The front of a two-wheel classroom car rests on one small roller that rolls straight ahead and slides sideways whenever the car turns.

1. It turns on a fixed steel pin of 2 mm diameter, whose axis is 6 mm above the floor.
2. The cheeks that hold the pin are 5 mm apart; the plate that joins them is 7.9 mm above the axis.
3. It carries 1.9 N at up to 0.39 m/s, with no lubrication.
4. It must slide over mats without catching or marking them.
5. Make 10,000 a year, for dry rooms.

Sliding and dry running both point to acetal, which has low friction against steel and floor. The axis height fixes the diameter at 12 mm. At 0.39 m/s the roller makes about 10 turns a second. The pin's pressure is only 1.9/(2 × 4.6) = 0.2 MPa.

The bore is 2.2 mm, 0.2 mm over the pin. The hub is 4.6 mm long, which leaves 0.2 mm beside each cheek. The rim is narrower, 4 mm, so only the hub can touch the cheeks. The tread is crowned by 0.8 mm, so no sharp edge digs into a mat in a turn.

Both sides are cored down to a 1.6 mm web, which keeps the sections thin and even for moulding. The mould parts round the middle, so its seam lies on the crown, where the roller meets the mat. Flash there would catch, and must be kept under 0.05 mm or tumbled off. The gate is on the side of the rim, away from tread and bore, and its pip ends 0.1 mm below the hub's face.

CAD program (CadQuery, mm):

```python
"""Caster roller. Its axis, level on the car, is z here, and z = 0 is the middle of its width."""

import cadquery as cq

PLAY = 0.2
ROLLER_D = 12
ROLLER_W = 4.6
ROLLER_PIN = 2
ROLLER_GATE_R, ROLLER_GATE_D = 4.7, 0.8  # the gate's pip on the side of the rim

half, bore = ROLLER_W / 2, (ROLLER_PIN + PLAY) / 2
cored = [(4.2, half - 0.3), (4, 0.8), (2.4, 0.8), (2.2, half), (bore, half)]
roller = (
    cq.Workplane("XZ")
    .moveTo(ROLLER_D / 2 - 0.8, -half + 0.3)
    .threePointArc((ROLLER_D / 2, 0), (ROLLER_D / 2 - 0.8, half - 0.3))
    .polyline([*cored, *[(r, -z) for r, z in reversed(cored)]], includeCurrent=True)
    .close()
    .revolve(360, (0, 0, 0), (0, 1, 0))
)
pip = (
    cq.Workplane("XY", origin=(ROLLER_GATE_R, 0, half - 0.3))
    .circle(ROLLER_GATE_D / 2)
    .extrude(0.2)
)

result = roller.union(pip)
```
